A plate closes the top of a drone's two-blade propeller hub. It ties the upper ends of the two blade pivots to each other, so that they don't lean out, and it covers the hub's screws.

Everything it rests on lies in one plane, z = 0. That is the hub's middle, 26.6 x 14 mm, and the ends of two steel bushes, 5 mm across, at x = ±21. Round each bush a spring washer of 10 mm presses up on the plate with 20 N. One M3 x 12 button-head screw, 5.7 mm across its head, goes down through each bush. It has 6 mm of bush to pass and then finds 4.5 mm of thread.

Each blade pulls outward with 530 N at full speed, of which the plate should be ready to take half. It spins at up to 5,400 rpm in rain and dust. Yearly need: 6,000.

Half the pull, 265 N, runs along the plate from pivot to pivot. Across a pivot hole about 10 x 1.6 mm remain beside it, so the stress is some 17 MPa. A thin casting is enough.

I die-cast it in A380. At 6,000 a year that gives bevelled edges and raised pads without milling. Only the two 3.2 mm holes are drilled, which places them better than cores would. Tumbling and paint finish it.

The underside is flat, since it lies on the hub's middle and both bushes and is the washers' track. The plate is 54 mm long and 15 mm wide, so it covers both 10 mm washers. It narrows toward its ends.

It is 1.6 mm thick, with pads that bring it to 2.1 mm under the screw heads. The screws then have 12 - 2.1 - 6 = 3.9 mm of thread in the hub and don't bottom. A shallow crown with a sunk top stands in the middle. Both ends are alike, for balance.

CAD program (build123d, mm):

```python
"""Hub plate. Its underside lies at z = HUB_TOP = 10.5 here, which is z = 0 in the brief."""

import math
from build123d import *

DRAFT = 1.0
PIVOT_R = 21
HUB_WIDE = 14
HUB_TOP = 10.5
PLATE_THICK = 2.1
PLATE_PAD = 0.5
PIVOT_HOLE = 3.2


def slope(degrees):
    return math.tan(math.radians(degrees))


def polar(radius, degrees):
    return radius * math.cos(math.radians(degrees)), radius * math.sin(math.radians(degrees))


def ring_of(radius, count, first=0):
    return [polar(radius, first + 360 * k / count) for k in range(count)]


def level(z):
    return Plane.XY.offset(z)


def outline(plane, corners):
    """A sketch through corners (u, v) or (u, v, radius)."""
    with BuildSketch(plane) as sketch:
        Polygon(*[c[:2] for c in corners], align=None)
        for u, v, radius in (c for c in corners if len(c) > 2 and c[2]):
            fillet(sketch.vertices().sort_by_distance((u, v, 0))[0], radius)
    return sketch.sketch


def both_sides(half):
    """A symmetric outline from its corners at u >= 0."""
    return [*half, *[(-c[0], *c[1:]) for c in half[::-1] if c[0]]]


def inset(corners, by, shrink=None):
    """An anticlockwise outline with its edges moved in by one amount, or by one each; its radii follow by shrink."""
    count = len(corners)
    amounts = by if isinstance(by, list) else [by] * count
    shrink = by if shrink is None else shrink
    ways = [Vector(b[0] - a[0], b[1] - a[1]).normalized() for a, b in zip(corners, [*corners[1:], corners[0]])]
    moved = []
    for k, corner in enumerate(corners):
        a, b = ways[k - 1], ways[k]
        turn = a.cross(b).Z
        shift = (b * amounts[k - 1] - a * amounts[k]) / turn
        radius = max(corner[2] - math.copysign(1, turn) * shrink, 0.5) if len(corner) > 2 and corner[2] else 0
        moved.append((corner[0] + shift.X, corner[1] + shift.Y, radius))
    return moved


def lofted(*sections):
    """A straight-sided solid through sections (plane, corners)."""
    with BuildPart() as solid:
        loft([outline(*section) for section in sections], ruled=True)
    return solid.part


def tapered(corners, z0, z1, draft=DRAFT):
    """An outline at z0, drawn to z1 with draft."""
    return lofted((level(z0), corners), (level(z1), inset(corners, abs(z1 - z0) * slope(draft))))


def rod(start, way, d, length):
    return Solid.make_cylinder(d / 2, length, Plane(start, z_dir=way))


def bore(at, z0, z1, d):
    return rod((*at, z0), (0, 0, z1 - z0), d, abs(z1 - z0))


def with_mirror(solid):
    return [solid, solid.mirror(Plane.YZ)]


drilled = True

end, half, deck, top = PIVOT_R + 6, HUB_WIDE / 2 + 0.5, HUB_TOP + PLATE_THICK - PLATE_PAD, HUB_TOP + PLATE_THICK
with BuildPart() as plate:
    add(tapered(both_sides([(end - 7, -half, 3), (end, -4, 1.5), (end, 4, 1.5), (end - 7, half, 3)]), HUB_TOP, deck, 12))
    crown = both_sides([(PIVOT_R - 8, -5.2, 2), (PIVOT_R - 4.5, -2.5, 1), (PIVOT_R - 4.5, 2.5, 1), (PIVOT_R - 8, 5.2, 2)])
    add(tapered(crown, deck, top + 1.2, 15))
    add(tapered(inset(crown, 1.9), top + 1.2, top + 0.4, 15), mode=Mode.SUBTRACT)
    add(with_mirror(tapered([(PIVOT_R + x, y, 1) for x, y in ring_of(4.4, 6, 30)], deck, top, 20)))
    if drilled:
        add([bore((x, 0), HUB_TOP, top, PIVOT_HOLE) for x in (-PIVOT_R, PIVOT_R)], mode=Mode.SUBTRACT)

result = plate.part
```
